In a 3D scanner's right-hand housing, a spot lamp and a laser pointer must shine at the point where the cameras look. The housing's front is a flat plastic wall, 3 mm thick, and doesn't face that point. Design what holds the two lights behind it. Positions are along the wall from its inner edge, then up from the scanner's underside, which is 6 mm below the wall's lower edge.

- Lamp: window 39 mm at (165, 42). Head 34 mm, thread M30, fixed by a nut. Its shoulder sits 8.5 mm behind the middle of the wall, aimed 20° toward the inner edge and 5° up.
- Pointer: window 16 mm at (66, 50). Head 14 mm, thread M12, nut. Shoulder 5 mm behind, aimed 14° inward and 5° up. It has 2° of its own adjustment.
- Two 4 mm holes in the wall, 16 mm either side of the pointer's centre on a line rising 20°, are free for locating. They run 4.7° off square to the wall, toward its inner edge on their way out.
- Lights go in from the front. Low weight matters.
- 300 a year.

Two seats at two compound angles decide the process. A mould would need a slide for each, for a small part wanted 300 times a year. Sintered PA12 needs neither mould nor draft, and is light and tough enough for two small lamps.

A 2.5 mm plate lies flat against the inside of the wall and joins both lights, so their aim depends on one piece. Round each window rises a short socket, square to its own beam. The light's head drops in from the front with 0.4 mm of play, and lands on a shoulder 5 mm thick. The thread passes through a hole of 30.4 or 12.4 mm, and the nut pulls up from behind against a face parallel to the shoulder.

Two 3.6 mm pegs enter the 4 mm holes and set position and rotation while the plate is glued. They stop 1 mm short of the wall's outer face. What error remains in the pointer's aim is within its 2° of adjustment.

The part in CadQuery (millimetres):

```python
"""Right light carrier, drawn in the scanner's frame: x across from its middle, y toward its back, z up from its underside.
WING is the housing's outline from above. The wall runs between its first two corners, and its inner edge is at x = 62, y = -192."""

import math
import cadquery as cq

MOULD_DRAFT = math.tan(math.radians(0.7))
SHELL = 3
MIDDLE = 62
WING = [(MIDDLE, -192), (280, -174), (293, -112), (302, 2), (204, 14), (204, 66), (166, 72), (166, 160), (MIDDLE, 160)]
LENS_AT = (203, -175, 119)
TOE_IN = 14
LAMP_AT = (165, 42)
POINTER_AT = (66, 50)
POINTER_HOLES = (16, (20, 200))  # the two small holes beside it: radius, angles
FIELD = (0, LENS_AT[1] - LENS_AT[0] / math.tan(math.radians(TOE_IN)), LENS_AT[2])  # where the cameras' axes cross; lamps and pointers are aimed there
LIGHTS = {"Marker lamp": (LAMP_AT, 39, 34, 30, 8.5), "Laser pointer": (POINTER_AT, 16, 14, 12, 5)}  # place, window, head, thread, how far the head's shoulder lies behind the window
CARRIER_T = 2.5
CARRIER_SEAT = 5
CARRIER_PLAY = 0.4


def polar(r, angles, at=(0, 0)):
    return [(at[0] + r * math.cos(math.radians(a)), at[1] + r * math.sin(math.radians(a))) for a in angles]


def belt(plane, a, ra, b, rb):
    """The outline of a belt that runs round two discs."""
    way = math.degrees(math.atan2(b[1] - a[1], b[0] - a[0]))
    lean = math.degrees(math.acos((ra - rb) / math.dist(a, b)))
    a0, a1, a2 = polar(ra, (way - lean, way + lean, way + 180), a)
    b0, b1, b2 = polar(rb, (way - lean, way, way + lean), b)
    return plane.moveTo(*a0).lineTo(*b0).threePointArc(b1, b2).lineTo(*a1).threePointArc(a2, a0).close()


def upright(a, b, lean=MOULD_DRAFT):
    """The drafted wall that stands on the line a to b and looks toward -y."""
    along = (cq.Vector(*b, 0) - cq.Vector(*a, 0)).normalized()
    up = (cq.Vector(0, 0, 1) - along.cross(cq.Vector(0, 0, 1)) * lean).normalized()
    return cq.Plane(origin=(*a, 0), xDir=along, normal=along.cross(up))


def light_seat(name):
    """The shoulder of a lamp or pointer, which looks through its window at the middle of the field."""
    at, *_, back = LIGHTS[name]
    window = upright(*WING[:2]).toWorldCoords((*at, -SHELL / 2))
    aim = (cq.Vector(*FIELD) - window).normalized()
    return cq.Plane(origin=window - aim * back, normal=aim)


def make_right_light_carrier():
    """Lies behind the wing's front, on two pegs. Lamp and pointer go in through their windows, and are nutted to its slanted seats."""
    wall = upright(*WING[:2])
    inside = wall.toWorldCoords((0, 0, -SHELL))
    inside = cq.Plane(origin=inside, xDir=wall.xDir, normal=wall.zDir)
    carrier = belt(cq.Workplane(inside), LAMP_AT, 25, POINTER_AT, 20).extrude(-CARRIER_T)

    for name, (_, _, head, m, back) in LIGHTS.items():
        seat = light_seat(name)
        boss = cq.Workplane(seat).workplane(offset=-CARRIER_SEAT).circle(head / 2 + 3).extrude(CARRIER_SEAT + 2 * back)
        head_room = cq.Workplane(seat).circle((head + CARRIER_PLAY) / 2).extrude(2 * back)
        thread_hole = cq.Workplane(seat).circle((m + CARRIER_PLAY) / 2).extrude(-CARRIER_SEAT)
        carrier = carrier.union(boss).cut(head_room).cut(thread_hole)
    carrier = carrier.cut(cq.Workplane(inside).rect(600, 300).extrude(20))

    # the pegs run along y, askew to the drafted wall
    peg_plane = cq.Plane(origin=wall.origin + cq.Vector(0, SHELL + 1, 0), xDir=wall.xDir, normal=wall.zDir)
    pegs = cq.Workplane(peg_plane).pushPoints(polar(*POINTER_HOLES, POINTER_AT)).circle(3.6 / 2).vals()
    for peg in pegs:
        carrier = carrier.union(cq.Workplane(obj=cq.Solid.extrudeLinear(peg, [], cq.Vector(0, -SHELL, 0))))
    return carrier


result = make_right_light_carrier()
```
